- Holds the two bearings of a robot arm's vertical shoulder axis. It hangs under a flat bracket; datum is the bracket's underside on the axis.
- Bearings: 25 × 37 × 7 mm. The lower one's underside is 26 mm below the datum. The upper one stands 1 mm above it, into the bracket's 37 mm recess, and so centres the two pieces.
- A wave spring in the recess pushes the upper outer ring down; both outer rings must slide in.
- Bracket: four 3.4 mm holes on a 42.5 mm circle.
- A drive's case stands 24.75 mm from the axis.
- Below, a 28 mm hub turns against the lower inner ring, and a gear wheel's top face lies 36 mm down.
- Loads: 23 N·m tilting, 155 N downward.
- 5 a year.

Both bearings must share one true bore, square to the mounting face. I turn the housing from 50 mm 6061 bar and cut bore and face in one chucking.

The 37 mm bore runs 26 mm deep to a lip, 2 mm thick and open to 33 mm. The lip catches only the outer ring, takes the 155 N and clears the turning hub by 2.5 mm all round. The housing ends 28 mm down, 8 mm above the wheel.

The drive's case limits the flange to 48.5 mm, which leaves 0.5 mm. It is 11 mm thick for four M3 threads, 7 mm deep. Tilting at 23 N·m pulls the most loaded screw with about 320 N. Below the flange only the bearing seat is needed, so the outside drops to 41 mm, a 2 mm wall. With the bearings 20 mm apart each presses with 1,150 N. The upper one has only 6 mm of its width in this bore, so it presses harder: 1,150 / (37 × 6) = 5.2 MPa.

CAD program (CadQuery, mm):

```python
"""Swing housing."""

from math import radians, tan
import cadquery as cq

PITCH = {2: 0.4, 2.5: 0.45, 3: 0.5, 4: 0.7, 5: 0.8}
EDGE = 0.4
RACE, SPACER_L, LIP_D, LIP_T = (25, 37, 7), 13, 33, 2  # 6805
SEAT_L = 2 * RACE[2] + SPACER_L
HOUSING_PCD, HOUSING_D, HOUSING_NECK, HOUSING_TAP, PILOT = 42.5, 48.5, 41, 7, 1

FLANGE_Z = -11
SEAT_Z = PILOT - SEAT_L
BOTTOM_Z = SEAT_Z - LIP_T


def tapped(m, depth):
    """A tapped blind hole with the drill's point, going down from the origin."""
    drill = m - PITCH[m]
    drill_depth = depth + 2 * PITCH[m]
    point = drill / 2 / tan(radians(59))
    return (
        cq.Workplane("XZ")
        .polyline([
            (0, 0),
            (m / 2, 0),
            (m / 2, -depth),
            (drill / 2, -depth),
            (drill / 2, -drill_depth),
            (0, -drill_depth - point),
        ])
        .close()
        .revolve(360, (0, 0), (0, 1))
    )


# The half section (r, z), with its outer corners chamfered
SWING_HOUSING_SECTION = [
    (HOUSING_NECK / 2 - EDGE, BOTTOM_Z),
    (HOUSING_NECK / 2, BOTTOM_Z + EDGE),
    (HOUSING_NECK / 2, FLANGE_Z),
    (HOUSING_D / 2 - EDGE, FLANGE_Z),
    (HOUSING_D / 2, FLANGE_Z + EDGE),
    (HOUSING_D / 2, -EDGE),
    (HOUSING_D / 2 - EDGE, 0),
    (RACE[1] / 2 + EDGE, 0),
    (RACE[1] / 2, -EDGE),
    (RACE[1] / 2, SEAT_Z),
    (LIP_D / 2 + EDGE, SEAT_Z),
    (LIP_D / 2, SEAT_Z - EDGE),
    (LIP_D / 2, BOTTOM_Z + EDGE),
    (LIP_D / 2 + EDGE, BOTTOM_Z),
]

housing = (
    cq.Workplane("XZ")
    .polyline(SWING_HOUSING_SECTION)
    .close()
    .revolve(360, (0, 0), (0, 1))
)

hole = tapped(3, HOUSING_TAP).val()
holes = (
    cq.Workplane("XY")
    .polarArray(HOUSING_PCD / 2, 45, 360, 4)
    .eachpoint(lambda loc: hole.moved(loc), combine=False)
)

result = housing.cut(holes)
```
